We need the flange that joins a transformer tank's drain pipe to its drain valve, 300 a year.

The valve has a flat DN40 PN6 flange: 130 outside, four 14 mm holes on a 100 circle, two above the pipe's axis and two below. Its face stands 135 from the tank's end. The steel pipe is 48.3 outside and ends at 131. Between them goes a rubber ring, 73.8 outside, 50 bore and 5 thick, to be squeezed to 4. The joint must close metal to metal.

Cooling fins hang 75 above the pipe's axis. A girth bar reaches 60 out from the tank's end, level with the upper bolts. The M12 bolts are 45 long with heads of 7.5, and go in from the tank's side.

Valve, blank and bolts weigh about 7 kg. The oil presses with up to 50 kPa and can reach 100 °C.

Outside diameter and holes follow the valve: 130 mm, with four 14 mm holes on 100, set at 45° to the vertical. This also keeps the flange 10 mm below the fins.

The face does the sealing work. A land 4 mm high surrounds a recess of 74 mm, in which the rubber ring is centred. When the land meets the valve, the ring is exactly 4 mm thick, and further tightening can't crush it. The ring spreads inward, where it has room.

The part is turned from S235, which welds well to the pipe, and turning gives recess and land in one setting. The pipe goes through the bore and ends level with the recess's floor. Ordinary 48.3 pipe may measure up to 48.8, so a bore of 48.6 would be 0.2 too tight. The bore is therefore 49.5, the usual size for this pipe; the rubber ring, with its bore of 50, still lies wholly on the recess's floor.

The body is 14 thick, or 18 with the land. Behind it 135 - 18 - 60 = 57 mm remain to the girth bar, and a bolt with its head needs 52.5. Pressure is no issue: 50 kPa on the 74 mm circle pushes with 215 N.

CAD program (build123d, mm):

```python
"""Drain flange. The recess's floor is on z = 0, 131 from the tank's end; the land points to -z, toward the valve, and the body to +z, toward the tank."""

from math import cos, radians, sin
from build123d import *

CLEAR = {5: 5.5, 8: 9, 10: 11, 12: 14, 16: 18, 20: 22}
WELD_PLAY = 1.2  # the bore is so much wider than the pipe's nominal size; the pipe may measure 0.5 over it
DN40 = (130, 14, 100, 74, 4, 12)  # EN 1092-1 PN6 drilling
DN50 = (125, 14, 125, 82, 4, 12)  # square flange of a 50 mm gas relay
DRUM_END = (530, 10, 500, 484, 16, 10)
SEAL_GAP = 4
LAND_INSET = 5  # the land round a recess ends so far short of the flange's edge
DRAIN_D = 48.3


def circle_of(diameter, count, first):
    return [(diameter / 2 * cos(a), diameter / 2 * sin(a)) for a in (radians(first + 360 * k / count) for k in range(count))]


def bolt_circle(kind):
    _, _, circle, _, count, _ = kind
    return circle_of(circle, count, 0 if kind == DRUM_END else 180 / count)


kind = DN40
bore = DRAIN_D + WELD_PLAY
thickness = None
tapped = False
land = True

outside, standard, _, recess, _, thread = kind
with BuildPart() as p:
    with BuildSketch() as outline:
        if kind == DN50:
            RectangleRounded(outside, outside, 14)
        else:
            Circle(outside / 2)
    extrude(amount=thickness or standard)
    if land:
        with BuildSketch():
            offset(outline.sketch, -LAND_INSET, mode=Mode.ADD)
            Circle(recess / 2, mode=Mode.SUBTRACT)
        extrude(amount=-SEAL_GAP)
    if bore:
        Hole(bore / 2)
    with Locations(bolt_circle(kind)):
        Hole((thread if tapped else CLEAR[thread]) / 2)

result = p.part
```
